One thousand a year, one per grinder: the screw that locks an upright pivot, and carries the hand lever that turns it.

All distances are from the pivot's axis. The pivot is 16 mm across. A brass pad lies against it and ends at 14 mm. The tapped M8 hole in the iron column opens at 25 mm. Just above, a flange reaches out to 33.5 mm, and the lever's seat must lie at least 8 mm beyond that rim. The bought lever has an M8 hole 15 mm deep in a steel seat 13 mm across. A hand pushes it with 50 N, 60 mm off the screw's axis and 32 mm outward of the seat. Expect grinding dust and no coolant.

Reach is what shapes this screw. It has 14 mm of M8 thread, then a plain neck 11 mm across and 15 long, then a 12 mm M8 stud for the lever. From the pad at 14 mm that puts the lever's seat at 43 mm, 9.5 beyond the flange. The neck's end is the shoulder the lever tightens on, and 11 mm of thread is engaged in the iron. Both threads are right-handed, so a hand that slackens the clamp could unscrew the lever instead: the stud goes into the lever with thread locker.

The weakest section is the thread's run-out groove beside the neck, 6.1 mm across. The hand bends it with 50 N x 49 mm = 2.5 N m, or 109 MPa, and twists it with 3 N m, or 67 MPa. Together that makes about 160 MPa. As the lever is worked every day and may be struck, I use 42CrMo4.

It is turned and threaded from both ends, and blackened.

The model, in build123d:

```python
"""Swivel clamp screw. Carries its lever clear of the flange. Its tip is on z = 0."""

from build123d import *

PITCH = {2: 0.4, 3: 0.5, 4: 0.7, 5: 0.8, 6: 1, 8: 1.25, 10: 1.5, 16: 1.5}
CLAMP_THREAD_L, CLAMP_NECK_D, CLAMP_NECK_L, CLAMP_STUD_L = 14, 11, 15, 12


def turned(*profile, mode=Mode.ADD):
    """Revolves the outline (radius, z) about z."""
    with BuildSketch(Plane.XZ) as section:
        Polygon(*profile, align=None)
    revolve(section.sketch, Axis.Z, mode=mode)


def ring(outside, bore, z0, z1, edge=0.4):
    """A ring or plug with its outer edges broken."""
    r = outside / 2
    turned((bore / 2, z0), (r - edge, z0), (r, z0 + edge), (r, z1 - edge), (r - edge, z1), (bore / 2, z1))


def groove(d, depth, z0, z1, flank=0):
    """Round a shaft of diameter d; its side at z1 may slope outward by flank."""
    r = d / 2
    turned((r - depth, z0), (r, z0), (r, z1 + flank), (r - depth, z1), mode=Mode.SUBTRACT)


def relief(d, pitch, shoulder, way):
    """The run-out of an outside thread that lies that way from its shoulder."""
    groove(d, 0.75 * pitch, shoulder, shoulder + way * max(1, 1.5 * pitch), way * 0.75 * pitch)


seat = CLAMP_THREAD_L + CLAMP_NECK_L
with BuildPart() as screw:
    ring(8, 0, 0, seat + CLAMP_STUD_L, 0.9)
    ring(CLAMP_NECK_D, 0, CLAMP_THREAD_L, seat)
    relief(8, PITCH[8], CLAMP_THREAD_L, -1)
    relief(8, PITCH[8], seat, 1)

result = screw.part
```
